We want the spindle of a drone's direct-drive rotor. Torque doesn't pass through it; it carries 64 N of upward pull and about 4 N m of bending, at up to 5,113 rpm, in the wet.

Take the underside of the rotor cap's hub as zero, up positive. The cap has a 10.5 mm H7 bore up to z 4.6, then a 13 mm recess up to its top face at z 5.6. On that face sits a propeller with an 8 mm bore, 4.3 mm thick, which the spindle centres. Two bearings of 10 mm bore, 5 mm wide, have their undersides at z -5.6 and -19.2; the rotor must slide out of them by hand. A loose ring under the lower bearing is held to the spindle's end by an M4 x 8 screw and passes the pull into that bearing's inner ring. It is 2 mm thick, and the screw must not squeeze the bearing. 5,000 a year.

Wet running and ground seats suggest a hardenable stainless steel, 420. It is turned and tapped soft, hardened to a tough 34 HRC, and ground on both seats.

The journal is 9.992 mm, so the bearings slide. Bending there is 4,000 N mm over 98 mm³, or 41 MPa, which is low. It ends at z -19.2, level with the lower bearing. The ring therefore seats on the shaft's end, and the screw's pull stays out of the balls. The M4 hole is 9.5 mm deep and stops short of the upper bearing, where bending is greatest.

In the cap the seat is 10.545 mm, a heavy press. It grips only 4 mm of length and has to carry the bending, so it is bonded as well. Above it a 12.5 mm head, 0.8 mm thick, lies on the cap and takes the pull; it stays 0.2 mm below the propeller's face. A 7.96 mm pilot rises 3.4 mm into the propeller.

The part in CadQuery (millimetres):

```python
"""Shaft."""

import cadquery as cq

LEAD_IN = 0.3
PILOT_PLAY = 0.02
SHOULDER = 9.6
BEARING_BORE = 10
BEARING_W = 5
LOWER_BEARING, UPPER_BEARING = 4.9, 18.5
JOURNAL_D = BEARING_BORE - 0.008
WAVE_FITTED = 0.35
SHIM_T = 0.25
STACK = 10
CAP_TOP = 6.8
SPIGOT_DEEP = 3.3
HUB_BORE = 10.5
HEAD_SEAT = 5.8
HUB_FOOT = UPPER_BEARING + BEARING_W + WAVE_FITTED + SHIM_T - SHOULDER - STACK - SPIGOT_DEEP
PROP_PILOT = 8
COLLAR_D, COLLAR_T, SHAFT_PRESS, PILOT_LONG, SHAFT_DRILLED = 12.5, 0.8, 0.045, 3.4, 9.5
SHAFT_LOW = UPPER_BEARING + BEARING_W + WAVE_FITTED + SHIM_T - LOWER_BEARING


def shaft_outline(stock=0):
    """From the lower end to the tip of the pilot; stock stays on the two ground seats. The head lies over the cap and takes the lift."""
    journal, seat, pilot = JOURNAL_D / 2 + stock, (HUB_BORE + SHAFT_PRESS) / 2 + stock, PROP_PILOT / 2 - PILOT_PLAY
    head, tip = HEAD_SEAT - HUB_FOOT, CAP_TOP - HUB_FOOT + PILOT_LONG
    return [(journal - LEAD_IN - stock, -SHAFT_LOW), (journal, LEAD_IN + stock - SHAFT_LOW), (journal, stock), (seat, LEAD_IN + stock),
            (seat, head), (COLLAR_D / 2, head), (COLLAR_D / 2, head + COLLAR_T), (pilot, head + COLLAR_T), (pilot, tip - LEAD_IN), (pilot - LEAD_IN, tip)]


outline = shaft_outline()
shaft = (
    cq.Workplane("XZ")
    .polyline([(0, outline[0][1]), *outline, (0, outline[-1][1])])
    .close()
    .revolve(360, (0, 0), (0, 1))
    .cut(cq.Workplane("XY", origin=(0, 0, -SHAFT_LOW)).circle(2).extrude(SHAFT_DRILLED))
)

result = shaft
```
